Inside a bread slicer, crumbs rain down beside the left wall, straight on to a V-belt pulley. This part keeps them off the belt and sends them into a drawer. Positions are back from the wall's upright front edge, up from the bench, and out from the wall's inner face, in mm.

1. Pulley: centre 188 back, 131 up; outer radius 73.3; its rim lies 6 to 28 out, with the 13 mm belt in its middle, and its hub, 90 mm in diameter, goes on to 43 out.
2. Above it a moving frame's corner comes down to 225 up, at about 229 back, and reaches to 22 out from the wall.
3. A bearing housing of 80 mm diameter sits on the wall at 282 back, 230 up, and reaches 17 out.
4. The drawer below starts 31 out and spans 139 to 335 back.
5. Load: crumbs only. They fall between 187 and 268 back; elsewhere the bread's bed above covers the belt. Flour dust, occasional brushing.
6. It stays on the wall for good. 1,000 a year.

The gap between pulley and moving frame is only about 20 mm high, so a flat shelf would hold crumbs and a steep roof wouldn't fit. I use a plain angle in 1.5 mm 304 sheet, laser cut and bent once, with its 20 mm leg welded flat to the wall.

The other leg is 45 mm long and slopes down at 30°. Over the rim's outer edge, 28 mm out, its underside has dropped 16 mm from 230, to 214, which leaves 9.5 mm above the pulley. At 22 mm out its top is at 219, so the frame passes about 6 mm over it.

The drip edge lies 45 x cos 30° = 39 mm out, past the rim and 8 mm inside the drawer. From 143 to 233 back the hub reaches 4 mm beyond it, so a crumb that drops straight off the edge there lands on the hub and is thrown off beside the rim, perhaps wide of the drawer. So the sloping leg must become 52 mm long at 27°, which puts its edge 46 mm out, past the hub and short of the connecting rod, which starts 51 out. The pulley then still slides in 2 mm below the edge, and the frame passes 4.5 mm over the roof. The crank pin sweeps the gap between hub and rod, so a run with dry crumbs must show how many reach the drawer. The length is 80 mm, from 161 to 241 back, and stops 1 mm short of the bearing housing. In front that is ample, as crumbs fall only from 187 back. Behind the shield, up to 268 back, the housing shelters only the first 17 mm from the wall, so the belt's outer half, 17 to 23.5 out, stays open to stray crumbs there. A strip from 18 to 46 out, reaching 269 back, must close that. In one piece with the shield it would bar the way of the housing and the shaft's bearing, which go in after the welding, so it must be a piece of its own, screwed under the sloping leg once the shaft is in.

The model, in OpenSCAD:

```openscad
/*
Belt shield. A roof on the left side, which sheds crumbs past the belt into the drawer.

The origin lies on the wall's inner face, 201 mm back and 230 mm up, at the middle of the length; x points out from the wall, y back and z up.
*/

$fn = 96;

SHEET_T = 1.5;
SHEET_BEND = 1.5;
SHIELD_L = 80;
SHIELD_LEGS = [20, 45];
SHIELD_SLOPE = 30;

function polar(start, length, angle) = start + length * [cos(angle), sin(angle)];

function arc(centre, r, from, to) =
    let (steps = ceil($fn * abs(to - from) / 360))
    [for (i = [0:steps]) polar(centre, r, from + (to - from) * i / steps)];

turn = 90 - SHIELD_SLOPE;
tip = polar([0, 0], SHIELD_LEGS[1], -SHIELD_SLOPE);
bend = polar([0, 0], (SHEET_BEND + SHEET_T) / cos(turn / 2), turn / 2);

module shield() {
    // SHEET_BEND is the inside radius
    rotate([90, 0, 0])
        linear_extrude(SHIELD_L, center = true)
            polygon(concat(
                [[0, SHIELD_LEGS[0]]],
                arc(bend, SHEET_BEND + SHEET_T, 180, 180 + turn),
                [tip, polar(tip, SHEET_T, turn)],
                arc(bend, SHEET_BEND, 180 + turn, 180),
                [[SHEET_T, SHIELD_LEGS[0]]]
            ));
}

shield();
```
